- Job: cover the low air intake in the wall of an air shower, with a throw-away prefilter behind it. Cleaners take it off every month.
- Air: 382 m³/h, at about 1 m/s through the openings.
- Datum: centre of the cover on the chamber face; x across, z up.
- Prefilter: 622 wide, 495 high, 22 thick; centre at z = -10, front 2.7 behind the face.
- Two hangers at x = ±280, z = 260: neck 3.6 in diameter and 1.6 long, head 6 in diameter.
- Two posts with M4 threads at x = ±280, z = -260. They may stand 3 high or low against the hangers. Posts and hanger shoulders end 1.2 behind the face.
- Free opening: 636 x 553. The frame behind lies 24.7 back.
- It must need a tool to remove, since a fan lies behind.
- Wiped with isopropanol; 400 needed a year.

Monthly removal calls for a cover that hangs by itself while the screws are handled. Two 6.6 mm holes pass the hanger heads; the grille then drops 1.5 mm onto the necks. Below, two M4 screws lock it through upright slots, 4.5 wide, that take up the 3 mm either way.

The body is a pan of 630 x 549 with all four edges folded back to 21.2. That stiffens the face, hides the prefilter's edges and stops short of the frame behind.

For the air I cut 138 slots of 82 x 10, in six columns and 23 rows. Each opens 799 mm², together 0.110 m², so 382 m³/h passes at 0.96 m/s.

Laser cutting makes slots and outline in one go. The 1.21 mm sheet of galvanised DX51D fits the 1.6 mm hanger neck with room for powder coat.

The model, in FreeCAD:

```python
"""Return grille."""

import math

import FreeCAD as App
import Part
from FreeCAD import Vector

LIGHT = 1.21
SHEET = 1.52
CLEAR = {3: 3.4, 4: 4.5, 5: 5.5, 6: 6.6, 8: 9, 10: 11}
OPENING_LOW = 110
STANDOFF_L, FLANGE_STANDOFF_L = 25, 5
SEAT = LIGHT + STANDOFF_L - SHEET
SEAM_LOW = 662
GAP, SCREW_INSET = 3, 14.5
PANEL_EDGE = SEAT + SHEET - FLANGE_STANDOFF_L
PANEL_W = 630
GRILLE_SPAN = (OPENING_LOW + GAP / 2, SEAM_LOW - GAP / 2)
GRILLE_SCREW_X, GRILLE_FLOAT = 280, 3  # slots let the hung grille stand this much high or low
FLANGE_HOLE = 6.6
HANGER_NECK = (3.6, STANDOFF_L, 26.6)
HANGER_DROP = (FLANGE_HOLE - HANGER_NECK[0]) / 2
SLOT, SLOT_PITCH, SLOT_COUNT = (82, 10), (95, 20), (6, 23)


def middle(span):
    return (span[0] + span[1]) / 2


def length(span):
    return span[1] - span[0]


def screw_rows(span):
    """Heights of the two rows of screws of an inner panel."""
    return span[0] + SCREW_INSET, span[1] - SCREW_INSET


def folded(half, root, t):
    """Section of a sheet on y = 0 with both sides folded up to y = root; inside radii are t."""
    x, y = half - 2 * t, 2 * t  # centre of the bends
    q = math.sqrt(0.5)

    def line(x1, y1, x2, y2):
        return Part.LineSegment(Vector(x1, y1, 0), Vector(x2, y2, 0)).toShape()

    def bend(s, r):
        return Part.Arc(
            Vector(s * (x + r), y, 0),
            Vector(s * (x + r * q), y - r * q, 0),
            Vector(s * x, y - r, 0),
        ).toShape()

    return Part.Face(Part.Wire([
        line(-half, root, -half, y),
        bend(-1, 2 * t),
        line(-x, 0, x, 0),
        bend(1, 2 * t),
        line(half, y, half, root),
        line(half, root, half - t, root),
        line(half - t, root, half - t, y),
        bend(1, t),
        line(x, t, -x, t),
        bend(-1, t),
        line(t - half, y, t - half, root),
        line(t - half, root, -half, root),
    ]))


def pan(w, h, depth, t):
    """A tray with its face on y = 0 and four edges folded toward +y, relieved at the corners; inside radii are t."""
    parts = []
    for across, along, turn in ((w, h, 0), (h, w, -90)):
        half, root = across / 2, 3 * t
        reach = along / 2 - 2.5 * t
        section = folded(half, root, t).translated(Vector(0, 0, -reach))
        pieces = [section.extrude(Vector(0, 0, 2 * reach))]
        reach = along / 2 - t - 0.3
        for x in (-half, half - t):
            pieces.append(Part.makeBox(t, depth - root, 2 * reach, Vector(x, root, -reach)))
        parts += [p.rotated(Vector(0, 0, 0), Vector(0, 1, 0), turn) for p in pieces]
    return parts[0].multiFuse(parts[1:]).removeSplitter()


def slot(centres, d):
    """Cutter for a slot along x through the face of the grille, given the distance between its end centres."""
    a, r = centres / 2, d / 2
    y = -1
    wire = Part.Wire([
        Part.LineSegment(Vector(-a, y, -r), Vector(a, y, -r)).toShape(),
        Part.Arc(Vector(a, y, -r), Vector(a + r, y, 0), Vector(a, y, r)).toShape(),
        Part.LineSegment(Vector(a, y, r), Vector(-a, y, r)).toShape(),
        Part.Arc(Vector(-a, y, r), Vector(-a - r, y, 0), Vector(-a, y, -r)).toShape(),
    ])
    return Part.Face(wire).extrude(Vector(0, LIGHT + 2, 0))


low, high = (z - middle(GRILLE_SPAN) for z in screw_rows(GRILLE_SPAN))
grille = pan(PANEL_W, length(GRILLE_SPAN), PANEL_EDGE, LIGHT)

cutters = []
air_slot = slot(SLOT[0] - SLOT[1], SLOT[1])
for i in range(SLOT_COUNT[0]):
    for j in range(SLOT_COUNT[1]):
        x = (i - (SLOT_COUNT[0] - 1) / 2) * SLOT_PITCH[0]
        z = (j - (SLOT_COUNT[1] - 1) / 2) * SLOT_PITCH[1]
        cutters.append(air_slot.translated(Vector(x, 0, z)))

screw_slot = slot(2 * GRILLE_FLOAT, CLEAR[4]).rotated(Vector(0, 0, 0), Vector(0, 1, 0), 90)
for s in (-1, 1):
    x = s * GRILLE_SCREW_X
    cutters.append(Part.makeCylinder(FLANGE_HOLE / 2, 8, Vector(x, -4, high - HANGER_DROP), Vector(0, 1, 0)))
    cutters.append(screw_slot.translated(Vector(x, 0, low)))

result = grille.cut(cutters)
Part.show(result)
```
